A small two-jaw gripper opens by a pinion between two racks. This piece guides the racks. Datum: pinion axis on the mounting face, x along the jaws' travel, z forward.

- Pinion: 25.6 mm over its teeth, driven from behind.
- Racks: bars 54 mm long and 6 mm thick, from y = 11.2 to 19, and their mirror image at -y. Each travels 35 mm; one runs from x = -41...13 to -6...48, the other opposite.
- Each jaw grips with 30 N at y = -33, which tries to twist its rack.
- Two M2.5 screws at (±15, 8.3), with their heads on the cover, pass through cover, guide and the frame's 3 mm plate to the servo behind.
- A flat cover closes the front and must come off for greasing.
- Above, the gripper's frame begins at y = 21.8.
- Indoors, greased; three a year.

The racks need straight, smooth walls that stay parallel, so the guide is milled from aluminium 6061-T6. Both channels and the pinion's bore are cut from one zero, which sets the racks evenly about the bore. The meshing distance is set at assembly: the pinion sits on the servo, and the guide's two screws have 0.1 mm of play each way in their 2.7 mm holes. They are tightened once both racks show a little backlash at the pinion.

The body is 100 x 43 mm and 8.6 mm thick. At 100 mm, each rack stays inside over its whole length at both ends of travel. That matters for the upper rack: the grip acts 45 mm from the line where the pinion drives it, so 30 N gives 1.35 N m, which its ends take over 54 mm with about 25 N. Over the last millimetre of opening its inner end hangs over the bore, which leaves 41 mm and about 33 N, still little for these walls.

The channels are 7.9 mm wide and 6.1 mm deep, so a rack has 0.1 mm of play in width and in depth. A 2.5 mm floor lies behind them and walls of about 2.5 mm outside. The 26.4 mm bore clears the pinion by 0.4 mm all round and opens into both channels, where the teeth meet.

Two M2.5 threads at x = ±40, in the land between the channels, hold the cover, together with the two long screws to the servo. With all four out for greasing the guide is loose too, and its meshing is set again afterwards.

The part in CadQuery (millimetres):

```python
"""Rack guide."""

import cadquery as cq

CLEAR = {2: 2.2, 2.5: 2.7, 3: 3.4, 4: 4.5}
SERVO_HOLES = [(x, y) for x in (-15, 15) for y in (8.3, 30.3)]  # M2.5 on 30 x 22
MODULE = 0.8
TEETH = 30
PITCH_R = MODULE * TEETH / 2
GUIDE = (100, 43)
GUIDE_WALL = 2.5
GUIDE_BORE = 26.4
COVER_SCREW = 40
RACK_T = 6
RACK_BACK = 19
RACK_PLAY = 0.05
RACK_TIP = PITCH_R - MODULE
GUIDE_T = GUIDE_WALL + RACK_T + 2 * RACK_PLAY

GUIDE_SCREWS = [p for p in SERVO_HOLES if p[1] < GUIDE[1] / 2]
COVER_SCREWS = [(-COVER_SCREW, 0), (COVER_SCREW, 0)]

result = (
    cq.Workplane("XY")
    .rect(*GUIDE)
    .extrude(GUIDE_T)
    .edges("|Z")
    .fillet(2)
    .faces(">Z")
    .workplane(origin=(0, 0, GUIDE_T))
    .rarray(1, RACK_TIP + RACK_BACK, 1, 2)
    .rect(GUIDE[0], RACK_BACK - RACK_TIP + 2 * RACK_PLAY)
    .cutBlind(GUIDE_WALL - GUIDE_T)
    .pushPoints([(0, 0)])
    .hole(GUIDE_BORE)
    .pushPoints(GUIDE_SCREWS)
    .hole(CLEAR[2.5])
    .pushPoints(COVER_SCREWS)
    .hole(2.5)
)
```
